A robot's wrist has two cast aluminium cheeks. In the outer face of each is the opening where the casting's core came out, right behind a bearing. The opening needs a lasting closure that keeps grease in and dust out.

- Bore: Ø36 H7, straight through the 5 mm wall into the bearing's Ø42 seat. A shim ring, 0.7 to 1.3 mm thick and Ø36 inside, lies between the wall and the bearing.
- Face: milled flat, Ø60, raw casting beyond.
- A camera on the tool swings past, 11 mm in front of the face.
- No shaft passes through and no load acts, apart from the grease's slight pressure and stray knocks.
- The cap is not removed in service.
- Weld spatter and grinding dust.
- Two per robot, 400 a year.

Since nobody has to open it again, a press fit does without screws or a seal. The spigot is Ø36.07 and 5 mm long, which ends it flush with the inside of the wall, at least 0.7 mm short of the bearing, so the flange always lands on the face. It must not be made longer. Against a Ø60 boss, 0.07 mm of interference gives about 43 MPa of pressure and 90 MPa of hoop stress in the cheek.

I turn it from 6061, which expands with the aluminium cheek and keeps the fit as the wrist warms up.

The flange is Ø59, to cover the milled face. From a 0.8 mm edge it slopes up to a flat top 3.5 mm high. Knocks glance off that slope, and the camera keeps 7.5 mm of clearance.

CAD program (OpenSCAD, mm):

```openscad
// Cheek cap. z runs outward from the middle of the wrist; the cheek's milled face lies at z = 81.

$fn = 180;

LEAD = 0.5;  // lead-in chamfer

CHEEK_OUT = 81;
CAP_D = 36;
CAP_PROFILE = [
    [0, CHEEK_OUT - 5],
    [CAP_D / 2 + 0.035 - LEAD, CHEEK_OUT - 5],
    [CAP_D / 2 + 0.035, CHEEK_OUT - 5 + LEAD],
    [CAP_D / 2 + 0.035, CHEEK_OUT],
    [29.5, CHEEK_OUT],
    [29.5, CHEEK_OUT + 0.8],
    [20, CHEEK_OUT + 3.5],
    [0, CHEEK_OUT + 3.5]
];

rotate_extrude()
    polygon(CAP_PROFILE);
```
